Design the cover that closes a chain hoist's oil-filled gearbox and carries its switchgear; 3,000 a year. Take (x,y) from the suspension pin, z outward from the joint.

Joint: 330 wide, y -27 to -242. M8 screws (-35,-42), (-146,-81), (-144,-200), (-4,-229), (144,-200), (147,-88). 8 mm dowels (-152,-160), (128,-222), 10.5 proud. 18 mm wire passage (-127,-72).

Bearings from z 52.5: 30×9 at (-48,-140); 47×14 plus 1.1 for shim and float at (52,-140), up to 4.6 kN.

Face z 72.5: panel, M5 (±95,-66), (±95,-213); hood, M6 (±142,-55), (±136,-227).

Below: limit shaft's 16 mm bush (-64,-265), 25 mm tube round that shaft up to z 18.3, 4 mm dowel for a spring (-91,-265), two switches (-36,-251), (-36,-279) on z 26.5, their M3 screws (-47,-247), (-25,-255), (-47,-283), (-25,-275). Underside y -308, as (x,z): 10 mm lead grommet (36,44.5), M5 hanger screws (28,28), (28,61), (72,30.5), (72,50.5).

Top: M10 eye bolt, x 0, z 29.5.

Oil and electrics share one casting, so a 6 mm partition divides it. Both bearing seats are blind pockets in that partition: no shaft passes through, and no seal is needed there. The deeper seat also takes the shim. The wire passage runs through a boss that joins the outer wall, so the wires stay dry while they cross the oil room.

Under the gearbox a pocket reaches down to y -308. It holds the limit switches on a milled seat, and its underside carries lead and hangers.

Rooms on both faces and many bosses call for a cored casting. At 3,000 a year sand-cast iron needs only patterns and core boxes, and its 6 mm walls are stiff enough to hold the bearings in line.

The outer face is milled first and then carries the casting, while joint, bearing seats and dowel holes are cut in one set-up. The first dowel gets a hole with 0.02 mm of play, the second a slot 1.5 mm longer than wide that points at it.

The part in FreeCAD (millimetres):

```python
"""Gear cover. Here z starts at the chain's plane, so the joint lies at z 122.5: take that off for the brief's z."""

import FreeCAD as App
import Part
from FreeCAD import Vector
from math import atan2, copysign, cos, degrees, radians, sin, sqrt, tan

MAIN = (-48, -140)
CENTRES = 100
LAY = (MAIN[0] + CENTRES, MAIN[1])
BEARINGS = {"6204": (20, 47, 14), "6200": (10, 30, 9)}
JOURNAL = 0.01
SLIP, SHIM_T, END_FLOAT = 0.01, 1, 0.1  # every outer ring slides in an H7 seat; a solid shim, picked to suit, sets the end float of each helical shaft
SHIM_ROOM = SHIM_T + END_FLOAT
STOCK = 2.5
DRAFT = 1
ROOM_DRAFT = 1.5
LEAD_IN = 1
CAST_R = 3
FLOOR_R = 2.4
THREADS = {3: (0.5, 2.5), 5: (0.8, 4.2), 6: (1, 5), 10: (1.5, 8.5)}  # pitch, tap drill
DOWEL_PLAY, DOWEL_SLOT = 0.02, 1.5  # what slips over two dowels has a hole for the first, and for the second a slot so much longer than wide
CONDUIT = (-127, -72)
CONDUIT_D = 18
CASE_HALF, CASE_TOP, CASE_BOTTOM, CASE_WAIST, CASE_WALL = 165, -27, -242, -138, 6
SIDE_R, CROWN_R = 300, 560
GASKET = 0.5
SEAM = 122
GEAR_COVER_END = 195
PARTITION = (175, 181)
FLARE = round((GEAR_COVER_END - SEAM) * tan(radians(DRAFT)), 1)  # the gear cover's draft, from seam to flange
SUMP_START, SUMP_BOTTOM, SUMP_HALF = 139, -308, 95
BUSH_SEAT, HANGER_PAD, LEAD_GROMMET_D = SUMP_START + 2, (18, 84), 10
GEAR_COVER_SCREWS = [(-35, -42), (-146, -81), (-144, -200), (-4, -229), (144, -200), (147, -88)]
GEAR_COVER_DOWELS, COVER_DOWEL_D, COVER_DOWEL_DEPTH = [(-152, -160), (128, -222)], 8, 13
GEAR_COVER_SEAT = PARTITION[1] - 1.5
COVER_THREAD_L = 12
PANEL_THREAD_L = 10
EYE_AT = 152
EYE_SEAT = -28.5
EYE_SEAT_D = 25
EYE_THREAD_L = 20
COVER_SCREWS = [(-142, -55), (142, -55), (-136, -227), (136, -227)]
PANEL_SCREWS = [(x, y) for x in (-95, 95) for y in (-66, -213)]
LIMIT = (-64, -265)
LIMIT_TUBE_D = 25
LIMIT_BUSH_D = 16
SWITCH_PAD = SUMP_START + 10
SWITCH = (28, 14)
SWITCH_HOLES = [(-11, 4), (11, -4)]
ANCHOR_PIN_X = -27
ANCHOR_D = 4
ANCHOR_DEPTH = 7
SWITCH_THREAD_L = 5
LEAD_OUT = (36, 167)
HOLDER_SCREW = 16.5
BRACKET_AT, BRACKET_SCREW_X, BRACKET_HOLES = 163, 72, (-10, 10)
UP = Vector(0, 0, 1)
INSIDE, OUTSIDE = -1, 1


def mirrored(points):
    """A half outline, completed about its upright axis."""
    return [*points, *[(-p[0], *p[1:]) for p in reversed(points)]]


def closed_wire(ways):
    """Lines and arcs that follow on from each other; each has a middle point, if it is an arc, and an end point."""
    edges, start = [], ways[-1][1]
    for middle, end in ways:
        curve = Part.LineSegment(start, end) if middle is None else Part.Arc(start, middle, end)
        edges.append(curve.toShape())
        start = end
    return Part.Wire(edges)


def outline(points):
    """A polygon; a third number rounds that corner."""
    ways = []
    for before, point, after in zip([points[-1], *points[:-1]], points, [*points[1:], points[0]]):
        corner = Vector(point[0], point[1], 0)
        if len(point) == 3:
            radius = point[2]
            back = (Vector(before[0], before[1], 0) - corner).normalize()
            on = (Vector(after[0], after[1], 0) - corner).normalize()
            half = back.getAngle(on) / 2
            middle = corner + (back + on).normalize() * (radius / sin(half) - radius)
            ways += [(None, corner + back * (radius / tan(half))), (middle, corner + on * (radius / tan(half)))]
        else:
            ways.append((None, corner))
    return Part.Face(closed_wire(ways))


def oblong(x0, x1, y0, y1, radius=0):
    return outline([(x, y, radius) if radius else (x, y) for x, y in ((x0, y0), (x1, y0), (x1, y1), (x0, y1))])


def slot(length, width, centre=(0, 0), angle=0):
    middle, r = Vector(centre[0], centre[1], 0), width / 2
    along = Vector(cos(radians(angle)), sin(radians(angle)), 0)
    across, reach = UP.cross(along) * r, along * (length / 2 - r)
    return Part.Face(closed_wire([
        (None, middle + reach - across), (middle + along * (length / 2), middle + reach + across),
        (None, middle - reach + across), (middle - along * (length / 2), middle - reach - across)]))


def facing(side, point):
    """The outward direction of a side at a point, and how far beyond the side that point lies."""
    curve, (start, middle, end) = side
    if isinstance(curve, Part.Circle):
        turn = copysign(1, (middle - start).cross(end - middle).z)
        spoke = point - curve.Center
        return spoke * (turn / spoke.Length), turn * (spoke.Length - curve.Radius)
    normal = (end - start).cross(UP).normalize()
    return normal, (point - start).dot(normal)


def offset_wire(face, distance):
    """The outline of a face, moved outward; its corners become round where it grows and stay sharp where it shrinks."""
    edges, sides = face.OuterWire.OrderedEdges, []
    for edge, after in zip(edges, [*edges[1:], edges[0]]):
        first, last = edge.ParameterRange
        points = [edge.valueAt(t) for t in (first, (first + last) / 2, last)]
        if min(v.Point.distanceToPoint(points[2]) for v in after.Vertexes) > 0.001:
            points.reverse()
        sides.append((edge.Curve, points))
    if sum(points[0].cross(points[2]).z for _, points in sides) < 0:
        sides = [(curve, points[::-1]) for curve, points in reversed(sides)]
    ways = []
    for side, after in zip(sides, [*sides[1:], sides[0]]):
        curve, (_, middle, corner) = side
        normal = facing(side, corner)[0]
        turned, gap = facing(after, corner)
        sharp = normal.getAngle(turned) > 0.01
        if sharp:  # the corner lies exactly on both sides
            along = UP.cross(normal)
            corner = corner - along * (gap / along.dot(turned))
        bulge = middle + facing(side, middle)[0] * distance if isinstance(curve, Part.Circle) else None
        if sharp and distance > 0:
            ways.append((bulge, corner + normal * distance))
            ways.append((corner + (normal + turned).normalize() * distance, corner + turned * distance))
        else:
            ways.append((bulge, corner + (normal + turned) * (distance / (1 + normal.dot(turned)))))
    return closed_wire(ways)


def grown(face, radius):
    """A face grown all round by the radius, which rounds its corners."""
    return Part.Face(offset_wire(face, radius))


def carved(body, faces):
    """The largest area at the foot of a slab, less some faces."""
    body = body.cut([prism(face, -1, 2) for face in faces]).removeSplitter()
    return max((face for face in body.Faces if abs(face.CenterOfMass.z) < 0.001), key=lambda face: face.Area)


def prism(face, start, end):
    return face.translated(UP * start).extrude(UP * (end - start))


def hole(d, start, end, places, upward=False):
    """Cylinders along z at (x, y), or upward along y at (z, x)."""
    low, height = min(start, end), abs(end - start)
    if upward:
        return [Part.makeCylinder(d / 2, height, Vector(x, low, z), Vector(0, 1, 0)) for z, x in places]
    return [Part.makeCylinder(d / 2, height, Vector(x, y, low)) for x, y in places]


def tapped(d, face, depth, places, upward=False):
    """A blind thread, drilled three pitches deeper."""
    pitch, drill = THREADS[d]
    return hole(d, face, face + depth, places, upward) + hole(drill, face, face + depth + copysign(3 * pitch, depth), places, upward)


def dowel_slot(d, dowels):
    """It points at the first dowel, so that the distance between the two may stray."""
    (x0, y0), (x1, y1) = dowels
    return slot(d + DOWEL_PLAY + DOWEL_SLOT, d + DOWEL_PLAY, (x1, y1), degrees(atan2(y1 - y0, x1 - x0)))


def dowel_seats(d, start, end, dowels):
    return [*hole(d + DOWEL_PLAY, start, end, dowels[:1]), prism(dowel_slot(d, dowels), start, end)]


def seat(d, mouth, floor, centre):
    """A bore for a bearing, seal or bush, with its lead-in."""
    x, y = centre
    section = [(0, mouth), (d / 2 + LEAD_IN, mouth), (d / 2, mouth + LEAD_IN), (d / 2, floor), (0, floor), (0, mouth)]
    face = Part.Face(Part.makePolygon([Vector(x + r, y, z) for r, z in section]))
    return face.revolve(Vector(x, y, 0), UP, 360)


def tapered(face, start, end, draft, radius=0):
    """A body that narrows by the draft from start to end, where its edges are rounded."""
    inset = abs(end - start) * tan(radians(draft))
    wires = [offset_wire(face, 0).translated(UP * start), offset_wire(face, -inset).translated(UP * end)]
    body = Part.makeLoft(wires, True, True)
    if radius:
        body = body.makeFillet(radius, [e for e in body.Edges if all(abs(v.Z - end) < 0.001 for v in e.Vertexes)])
    return body


def corners_of(part, side=INSIDE):
    """The sharp edges of one side: a core's outside corners are the casting's inside ones."""
    corners = []
    for edge in part.Edges:
        faces = part.ancestorsOfType(edge, Part.Face)
        if len(faces) != 2 or edge.Length < 0.001:
            continue
        middle = edge.valueAt(sum(edge.ParameterRange) / 2)
        one, other = [face.normalAt(*face.Surface.parameter(middle)) for face in faces]
        if one.cross(other).Length > 0.1:
            beside = middle + (one - other).normalize() * 0.01
            if part.isInside(beside, 1e-6, False) == (side == INSIDE):
                corners.append(edge)
    return corners


def round_core(core, floor, mouth):
    """Fillets a cored room where its bosses and ribs meet the walls, then all along its floor."""
    low, high = sorted((floor, mouth))
    core = core.makeFillet(CAST_R, [e for e in corners_of(core, OUTSIDE) if low + 0.1 < e.CenterOfMass.z < high - 0.1])
    return core.makeFillet(FLOOR_R, [e for e in corners_of(core, OUTSIDE) if abs(e.CenterOfMass.z - floor) < 0.1])


def cast_boss(d, place, floor, top, radius=1.5):
    """A drafted boss with a fillet at its root."""
    base, height = Vector(place[0], place[1], floor - 0.2), top - floor + 0.2
    body = Part.makeCone(d / 2, d / 2 - height * tan(radians(ROOM_DRAFT)), height, base)
    body = body.makeFillet(radius, [e for e in body.Edges if abs(e.CenterOfMass.z - top) < 0.001])
    body = body.fuse(Part.makeCylinder(d, 2, base - UP * 2)).removeSplitter()
    root = [e for e in body.Edges if abs(e.CenterOfMass.z - base.z) < 0.001 and e.Length < 4 * d]
    body = body.makeFillet(min(CAST_R, top - floor - radius - 0.3), root)
    return body.cut(Part.makeCylinder(2 * d, 3, base - UP * 2.9))


def case_section(inset=0):
    """A rectangle with bowed sides and top, a flat underside and round corners."""
    upper_r, lower_r = 27, 42
    side, crown = Vector(CASE_HALF - SIDE_R, CASE_WAIST, 0), Vector(0, CASE_TOP - CROWN_R, 0)
    # The centres of the right-hand corners
    rise = CASE_BOTTOM + lower_r - CASE_WAIST
    lower = side + Vector(sqrt((SIDE_R - lower_r) ** 2 - rise ** 2), rise, 0)
    way = crown - side
    along = ((SIDE_R - upper_r) ** 2 - (CROWN_R - upper_r) ** 2 + way.Length ** 2) / (2 * way.Length)
    across = sqrt((SIDE_R - upper_r) ** 2 - along ** 2)
    upper = side + way * (along / way.Length) + UP.cross(way) * (across / way.Length)

    def flipped(v):
        return Vector(-v.x, v.y, 0)

    down = Vector(0, -1, 0)
    a, b, c = (lower - side).normalize(), (upper - side).normalize(), (upper - crown).normalize()
    arcs = [(lower, lower_r, down, a), (side, SIDE_R, a, b), (upper, upper_r, b, c), (crown, CROWN_R, c, flipped(c)),
            (flipped(upper), upper_r, flipped(c), flipped(b)), (flipped(side), SIDE_R, flipped(b), flipped(a)),
            (flipped(lower), lower_r, flipped(a), down)]
    ways = [(None, lower + down * (lower_r - inset))]
    for centre, radius, start, end in arcs:
        ways.append((centre + (start + end).normalize() * (radius - inset), centre + end * (radius - inset)))
    return Part.Face(closed_wire(ways))


def pocket_section(inset=0):
    return outline(mirrored([(SUMP_HALF - 0.55 * inset, SUMP_BOTTOM + 1 + inset, 16 - inset), (157 - 1.18 * inset, -205)]))


def wall_boss(place, d):
    """A boss that runs outward into the nearest wall."""
    outward = atan2(place[1] - CASE_WAIST, place[0] / 2)
    return slot(30 + d, d, (place[0] + 15 * cos(outward), place[1] + 15 * sin(outward)), degrees(outward))


def case_room(corner=6):
    """The oil room's section, round the bosses of the cover screws, dowels and wire conduit."""
    bosses = [wall_boss(place, 18 + 2 * corner) for place in GEAR_COVER_SCREWS + GEAR_COVER_DOWELS]
    bosses.append(wall_boss(CONDUIT, CONDUIT_D + 11 + 2 * corner))
    return grown(carved(prism(case_section(CASE_WALL + corner), 0, 1), bosses), corner)


def pry_notch(x, z):
    """A notch cast in the crown of a joint face, for the lever that parts it."""
    crown = App.Placement(Vector(0, CASE_TOP - CROWN_R, z), App.Rotation(UP, -degrees(x / CROWN_R)))
    wires = []
    for rise in (-STOCK, 9):
        half, low = 9.5 - rise, rise / 20 - 3.2
        corners = [(-half, low), (half, low), (half, 9), (-half, 9), (-half, low)]
        wires.append(Part.makePolygon([crown.multVec(Vector(u, CROWN_R + v, rise)) for u, v in corners]))
    return Part.makeLoft(wires, True, True)


def switch_places(points):
    """Points of the upper limit switch, then the same of the lower one, in the cross-section."""
    return [(LIMIT[0] + SWITCH[0] + x, LIMIT[1] + side * (SWITCH[1] + y)) for side in (1, -1) for x, y in points]


def switch_seat():
    """The corners of the milled seat of the limit switches and their cam."""
    left, right, top, bottom = LIMIT[0] - 34, LIMIT[0] + 50, LIMIT[1] + 22.5, LIMIT[1] - 24
    return [(left, bottom, 8.5), (right, bottom, 8.5), (right, top, 8.5), (left, top, 8.5)]


def cover_seats(shim=0):
    """The place, diameter and depth of each bearing's seat; the pinion shaft's also holds a shim."""
    return [(MAIN, *BEARINGS["6200"][1:]), (LAY, BEARINGS["6204"][1], BEARINGS["6204"][2] + shim)]


def hanger_holes():
    """The screws of the lead holder and of the receiver's bracket, as (z, x) under the switch pocket."""
    return [*[(LEAD_OUT[1] + side * HOLDER_SCREW, LEAD_OUT[0] - 8) for side in (-1, 1)], *[(BRACKET_AT + z, BRACKET_SCREW_X) for z in BRACKET_HOLES]]


def cover_mouth(corner=5):
    """The flange's opening, round the bosses of the control cover's screws."""
    inset = CASE_WALL + corner
    sump = prism(case_section(inset - FLARE), 0, 1).fuse(prism(pocket_section(inset), 0, 1)).removeSplitter()
    return grown(carved(sump, [wall_boss(place, 18 + 2 * corner) for place in COVER_SCREWS]), corner)


def cover_hollow():
    """The cored room behind the switchgear and the pocket of the limit switches"""
    rim, back = GEAR_COVER_END + STOCK, SUMP_START + CASE_WALL
    pocket = carved(prism(pocket_section(CASE_WALL + 6.5), 0, 1), [oblong(-CASE_HALF, CASE_HALF, CASE_BOTTOM - 4, 0)])
    # its floor steps up to the switches' pad
    switch_room = tapered(grown(pocket, 6), rim, back - 1, ROOM_DRAFT)
    step = outline([(-CASE_HALF, SUMP_START), (-CASE_HALF, SWITCH_PAD + 2), (LIMIT[0] + 46, SWITCH_PAD + 2, 2), (LIMIT[0] + 50, back, 4), (CASE_HALF, back),
                    (CASE_HALF, SUMP_START)])
    step = step.rotated(Vector(0, 0, 0), Vector(1, 0, 0), 90)
    switch_room = switch_room.cut(step.extrude(Vector(0, SUMP_BOTTOM, 0)))
    switch_room = switch_room.makeFillet(CAST_R, [e for e in corners_of(switch_room, OUTSIDE) if e.CenterOfMass.z < PARTITION[0]])
    room = tapered(cover_mouth(), rim, PARTITION[1], ROOM_DRAFT, CAST_R)
    room = room.cut([cast_boss(15, place, PARTITION[1], rim + 2) for place in PANEL_SCREWS])
    room = room.cut([cast_boss(outside + 14, centre, PARTITION[1], PARTITION[0] + width + 4.5, CAST_R) for centre, outside, width in cover_seats()])
    return room.fuse(switch_room).removeSplitter()


def cover_casting():
    """Parted at its flange, with stock on both faces and on the pad under the switch pocket."""
    rim, joint = GEAR_COVER_END + STOCK, SEAM + GASKET - STOCK
    oil_room = tapered(case_room(), joint, PARTITION[0], ROOM_DRAFT)
    oil_room = oil_room.cut(tapered(slot(50, 24, (0, EYE_SEAT - 5), 90), PARTITION[0], EYE_AT - 13, ROOM_DRAFT, CAST_R))
    oil_room = round_core(oil_room, PARTITION[0], joint)
    part = tapered(case_section(-FLARE), rim, joint, DRAFT)
    part = part.fuse(tapered(pocket_section(), rim, SUMP_START, DRAFT, CAST_R)).removeSplitter()
    part = part.makeFillet(CAST_R, corners_of(part))
    hanger = oblong(*HANGER_PAD, SUMP_BOTTOM - STOCK, SUMP_BOTTOM + 9, 3.5)
    part = part.fuse(tapered(hanger, rim, SUMP_START + 2, DRAFT, 1.5)).removeSplitter()
    part = part.cut(oil_room).cut(cover_hollow())
    return part.cut(pry_notch(-113, SEAM + GASKET))


joint = SEAM + GASKET
part = cover_casting()
part = part.common(Part.makeBox(4 * CASE_HALF, -SUMP_BOTTOM, GEAR_COVER_END - joint, Vector(-2 * CASE_HALF, SUMP_BOTTOM, joint)))
part = part.cut(hole(EYE_SEAT_D, EYE_SEAT, 0, [(EYE_AT, 0)], True))
part = part.cut(tapped(10, EYE_SEAT, -EYE_THREAD_L, [(EYE_AT, 0)], True))
# Blind bearing seats, screws, dowels and the wire conduit
for centre, outside, depth in cover_seats(SHIM_ROOM):
    part = part.cut(seat(outside + SLIP, PARTITION[0], PARTITION[0] + depth, centre))
for centre, outside, width in cover_seats():
    part = part.cut(hole(outside - 8, PARTITION[0], PARTITION[0] + width + SHIM_ROOM, [centre]))
part = part.cut(hole(9, joint, GEAR_COVER_SEAT, GEAR_COVER_SCREWS))
part = part.cut(hole(15, GEAR_COVER_SEAT, GEAR_COVER_END, GEAR_COVER_SCREWS))
part = part.cut(dowel_seats(COVER_DOWEL_D, joint, joint + COVER_DOWEL_DEPTH, GEAR_COVER_DOWELS))
part = part.cut(hole(CONDUIT_D, joint, PARTITION[1] + 2, [CONDUIT]))
part = part.cut(tapped(6, GEAR_COVER_END, -COVER_THREAD_L, COVER_SCREWS))
part = part.cut(tapped(5, GEAR_COVER_END, -PANEL_THREAD_L, PANEL_SCREWS))
# The limit shaft's bush, the switches' seat and the way out for the receiver's lead
part = part.cut(hole(LIMIT_TUBE_D + 1, SUMP_START, BUSH_SEAT, [LIMIT]))
part = part.cut(hole(LIMIT_BUSH_D, BUSH_SEAT, SWITCH_PAD, [LIMIT]))
part = part.cut(prism(outline(switch_seat()), SWITCH_PAD, PARTITION[1]))
part = part.cut(tapped(3, SWITCH_PAD, -SWITCH_THREAD_L, switch_places(SWITCH_HOLES)))
part = part.cut(hole(ANCHOR_D - JOURNAL, SWITCH_PAD - ANCHOR_DEPTH, SWITCH_PAD, [(LIMIT[0] + ANCHOR_PIN_X, LIMIT[1])]))
part = part.cut(hole(LEAD_GROMMET_D, SUMP_BOTTOM, SUMP_BOTTOM + 12, [(LEAD_OUT[1], LEAD_OUT[0])], True))
part = part.cut(hole(5, SUMP_BOTTOM, SUMP_BOTTOM + 12, hanger_holes(), True))

result = part.removeSplitter()
Part.show(result)
```
